This is the line or neutral pin of a 10 A, 250 V mains plug. It stands in a rigid plastic floor and plugs into a sprung contact.

Measured from the floor's front face, along the pin's axis:
- The blade is 2.00 ±0.05 by 4.0 ±0.1 mm and stands 11.5 to 13.0 mm high.
- Its tip has to enter a flared gap 2.2 mm wide, while up to 0.5 mm off centre across the blade's thickness.
- The floor is 3 mm thick, and its plastic is formed round the pin. Keep the pressure on it under 20 MPa.
- Push or pull along the axis: 50 N at worst.
- Behind the floor, a stranded 0.75 mm² conductor, 1 mm across, is joined on after the pin is in place. Tools reach it from both narrow sides of the blade. The metal must end within 6 mm of the floor's rear face, in a slot 5 mm wide.

The air is dry. We need 1,000,000 a year.

A million pins a year rule out turning, which would cut away over half the bar. The pin is cold formed from 4.6 mm brass wire (C260) and nickel plated. The 2 x 4 mm blade has a diagonal of 4.47 mm, so it fits within the wire.

It stands 12.25 mm above the floor, the middle of the limits. The last 2 mm taper to 0.9 mm: half of that plus 0.5 mm off centre is 0.95 mm, inside the gap's 1.1 mm half width.

A collar keeps the wire's full 4.6 mm. It is 1 mm long and lies in the middle of the floor, with 1 mm of plastic on either side. A 50 N pull bears on 16.6 - 8 = 8.6 mm², or 5.8 MPa.

The tail is 2.6 mm across and hollow for 3.5 mm. The conductor goes in, and the tail is crimped to 2.4 mm round it. It ends 4.5 mm behind the floor.

The part in OpenSCAD (millimetres):

```openscad
// Pin. With the end of its barrel crimped on the conductor.

$fn = 96;

WIRE_D = 1;
// stripped wire in a crimp, behind it, and its waist, 15% under the copper's section
CRIMP_L = 3.5;
BARE = 0.5;
SQUEEZED_D = 0.9;
SQUEEZE_RAMP = 0.3;
RECESS_DEPTH = 16.5;
SHROUD_L = 19.5;
PIN_T = 2;
PIN_W = 4;
PIN_HEIGHT = 12.25;
TIP_L = 2;
TIP_D = 0.9;
COLLAR_D = 4.6;
COLLAR_L = 1;
BARREL_D = 2.6;
BARREL_L = 5.5;
CRIMPED_D = 2.4;
COLLAR_X = (RECESS_DEPTH + SHROUD_L - COLLAR_L) / 2;  // buried in the floor, the collar takes the pin's push and pull

module rod(d, start, end) {
    translate([start, 0, 0])
        rotate([0, 90, 0])
            cylinder(d = d, h = end - start);
}

// Turns a profile of [radius, x] points about the x axis
module turned(points) {
    rotate([0, 90, 0])
        rotate_extrude()
            polygon(points);
}

// The stripped end of a core, with the waist that its crimp squeezes; the insulation begins at x = 0
module conductor_end() {
    tip = -CRIMP_L - BARE;
    r = WIRE_D / 2;
    waist = SQUEEZED_D / 2;
    turned([
        [0, tip], [0, 0], [r, 0], [r, -BARE - SQUEEZE_RAMP], [waist, -BARE - 2 * SQUEEZE_RAMP],
        [waist, tip + 2 * SQUEEZE_RAMP], [r, tip + SQUEEZE_RAMP], [r, tip]
    ]);
}

// Blade, collar and barrel; the collar begins at x = 0.
module solid_pin(height) {
    tip = RECESS_DEPTH - height - COLLAR_X;
    root = COLLAR_L / 2;  // the blade ends inside the collar
    intersection() {
        turned([
            [0, tip], [0, root], [COLLAR_D / 2, root], [COLLAR_D / 2, tip + TIP_L], [TIP_D / 2, tip]
        ]);
        cube([-2 * tip, PIN_T, PIN_W], center = true);
    }
    rod(COLLAR_D, 0, COLLAR_L);
    rod(BARREL_D, root, COLLAR_L + BARREL_L - CRIMP_L);
}

height = PIN_HEIGHT;

end = COLLAR_L + BARREL_L;

difference() {
    union() {
        solid_pin(height);
        rod(CRIMPED_D, COLLAR_L / 2, end);
    }
    translate([end + BARE, 0, 0])
        conductor_end();
}
```
